A small overhead crane's bridge hangs from two rails, and this part joins its girder to the wheels and drive at one end. From the girder's lower back edge, y backward and z up, the girder is a channel 190 mm high that reaches 30 mm forward. The rail's top is at z = 238. Two 22 mm wheels run on it, on M8 studs at (-51.5, 249) and (131.5, 249), and can only be put in after the bridge has been raised to the rails. The gearmotor's axis is at (40, 188.8), with a 25 mm pilot and four M4 screws on a 35 mm circle. A cable arm is held by two M4 screws at (40, 256) and (40, 268). One end carries up to 130 N, and the drive adds 90 N along the rail. Two a year, indoors.

Wheels, motor and cable arm all sit on parallel axes, so one flat plate can carry them: 5 mm S235, laser-cut, 210 mm long and 113 mm high.

A step in its lower edge fits over the girder's top back corner. The plate is welded along the 30 mm top flange and 27 mm down the back, and the step locates it in both directions.

The wheels come last, so their seats are slots, 8.3 mm wide and open at the plate's ends. The studs slide in along the rail's direction and are clamped by nuts.

The motor's pilot enters a 25.4 mm hole, with four 4.5 mm holes round it. The two cable arm holes are tapped M4 in the plate. The lower back corner is cut away at a slant, which leaves 17 mm of steel under the rear slot. The top corners have an 8 mm radius.

The model, in build123d:

```python
"""End carriage. Sits over the girder's top back edge; carries a travel motor, and two wheels whose studs slide in from its ends.

Drawn flat on z = 0: the brief's y runs along x here, and its z along y, both from the girder's lower back edge.
"""

from math import sqrt
from build123d import *

RAIL_TUBE = (30, 30, 2)
RAIL = RAIL_TUBE[0]
SHEET_T = 2
CLEAR = {3: 3.4, 4: 4.5, 5: 5.5, 6: 6.6, 8: 9, 10: 11}
CORNERS = ((-1, -1), (1, -1), (1, 1), (-1, 1))
BASE_H = 200
FOOT_T = 10
SECTION_H = 310
LATCH_UP = 28
COLUMN_Z = BASE_H + FOOT_T
LATCH_DROP = 80
LOWER_Z, MIDDLE_Z, TOP_Z = (COLUMN_Z + k * SECTION_H + LATCH_UP + LATCH_DROP for k in (1, 5, 7))
ROLLER_D = 22
STUD_HOLE = 8.3
STRAP_T = 4
PLATE_T = 5
GIRDER_H = 190
GIRDER_Z = 1630
RAIL_TOP = MIDDLE_Z - GIRDER_Z  # from here on, y and z run from the girder's lower back edge
WHEEL_Y, PINION_Y = (-50, 130), 40
PINION_D = 20
RACK_H = 9
MESH_PLAY = 0.2
PINION_Z = RAIL_TOP - RAIL - RACK_H - MESH_PLAY - PINION_D / 2
DRIVE_PCD = 35
DRIVE_PILOT = 25
LINK_H = 15
LOOP_R = 28
TROUGH_H = 15
TROUGH_ARM_Z = 4
TOW_HOLES = (30, 42)
LOOP_TOP = SHEET_T + LINK_H + 2 * LOOP_R
TROUGH_Z = {"bridge": RAIL_TOP - TROUGH_H, "trolley": TROUGH_ARM_Z + STRAP_T}
UP = (0, 0, 1)


def grid(width, height, x=0, y=0):
    """The four corners of a rectangle about x, y."""
    return [(x + i * width / 2, y + j * height / 2) for i, j in CORNERS]


def bolt_circle(diameter, x=0, y=0):
    """Four places on a circle, at 45 degrees."""
    return grid(diameter / sqrt(2), diameter / sqrt(2), x, y)


CARRIAGE_TAPS = {4: [(PINION_Y, TROUGH_Z["bridge"] + LOOP_TOP + SHEET_T - down) for down in TOW_HOLES]}


def plate(outline, thickness, *hole_sets):
    """A flat piece on z = 0; each hole set gives the places of each diameter."""
    with BuildPart() as piece:
        extrude(outline, amount=thickness, dir=UP)
        for holes in hole_sets:
            for diameter, spots in holes.items():
                with Locations(*spots):
                    Hole(diameter / 2)
    return piece.part


CARRIAGE_SCREWS = bolt_circle(DRIVE_PCD, PINION_Y, PINION_Z)

front, back, top, bottom = WHEEL_Y[0] - 15, WHEEL_Y[1] + 15, RAIL_TOP + 38, PINION_Z - 26
with BuildSketch() as outline:
    Polygon((front, GIRDER_H), (0, GIRDER_H), (0, bottom), (2 * PINION_Y, bottom), (back, RAIL_TOP - 10), (back, top), (front, top), align=None)
    fillet(outline.vertices().group_by(Axis.Y)[-1], 8)
    with Locations((front, RAIL_TOP + ROLLER_D / 2), (back, RAIL_TOP + ROLLER_D / 2)):
        SlotCenterToCenter(30, STUD_HOLE, mode=Mode.SUBTRACT)

result = plate(outline.sketch, PLATE_T, CARRIAGE_TAPS, {DRIVE_PILOT + 0.4: [(PINION_Y, PINION_Z)], CLEAR[4]: CARRIAGE_SCREWS})
```
